Two level braces tie a drone's splayed legs together, and a fitting is needed for each brace end, 800 a year. The brace is an 18 mm tube with a 1 mm wall and an M3 cross hole 9 mm from its end. On the leg, a 25 mm collar carries a tab 5 mm thick with a rounded end of 6 mm radius about an M4 bolt; the bolt lies 24 mm from the leg's axis, which leans 23.5° from upright in the plane of the brace. A hard landing pulls with about 1.5 kN, and the joint lives outdoors in spray.

The shape is nearly all round, so I turn it from 6061-T6 bar, then mill the fork and drill it. A 15.8 mm spigot, 18 mm long, enters the tube's 16 mm bore. The M3 hole crosses it at its middle, and 1.5 kN in double shear is about 150 MPa on the bolt's 5.03 mm² stress area.

A fork loads its bolt in double shear and doesn't bend the tab, as a single lug would. Its slot is 5.3 mm, 0.3 mm wider than the tab, and ends 11 mm behind the bolt, which leaves 5 mm beyond the tab's round end. Flats 14 mm apart give bolt head and nut a square seat and leave cheeks of 4.35 mm.

The head is 20 mm across, so it also forms the shoulder for the tube. Toward the leg it tapers to 15 mm, which keeps the tip more than 2 mm from the leaning collar.

CAD program (OpenSCAD, mm):

```openscad
// Brace end. A fork on a spigot; z along the brace, from the fork's bolt.

$fn = 96;
eps = 0.01;

CLEAR = [[3, 3.4], [4, 4.5], [5, 5.5]];  // clearance holes for M3 to M5
LEAD_IN = 0.5;
SPIGOT_D = 15.8;
EYE_D = 20;
EYE_FLATS = 14;
EYE_TIP = 7;
EYE_TIP_D = 15;
EYE_GAP = 5.3;
EYE_ROOT = 11;
// from the eye's pin along the brace
EYE_SEAT = 15;
EYE_LENGTH = 33;
EYE_BOLT = 24;


// A hole across the brace, along y, at a height.
module bore(d, z) {
    translate([0, 0, z])
        rotate([90, 0, 0])
            cylinder(d = d, h = EYE_D + 2 * eps, center = true);
}

// A cutter across the fork, from its tip to its root, between two values of y.
module slab(y0, y1) {
    translate([-EYE_D / 2 - eps, y0, -EYE_TIP - eps])
        cube([EYE_D + 2 * eps, y1 - y0, EYE_TIP + EYE_ROOT + eps]);
}


difference() {
    rotate_extrude()
        polygon([
            [0, -EYE_TIP],
            [EYE_TIP_D / 2, -EYE_TIP],
            [EYE_D / 2, 0],
            [EYE_D / 2, EYE_SEAT],
            [SPIGOT_D / 2, EYE_SEAT],
            [SPIGOT_D / 2, EYE_LENGTH - LEAD_IN],
            [SPIGOT_D / 2 - LEAD_IN, EYE_LENGTH],
            [0, EYE_LENGTH]
        ]);
    slab(-EYE_GAP / 2, EYE_GAP / 2);
    for (side = [0, 1])
        mirror([0, side, 0])
            slab(EYE_FLATS / 2, EYE_D);
    bore(lookup(4, CLEAR), 0);
    bore(lookup(3, CLEAR), EYE_BOLT);
}
```
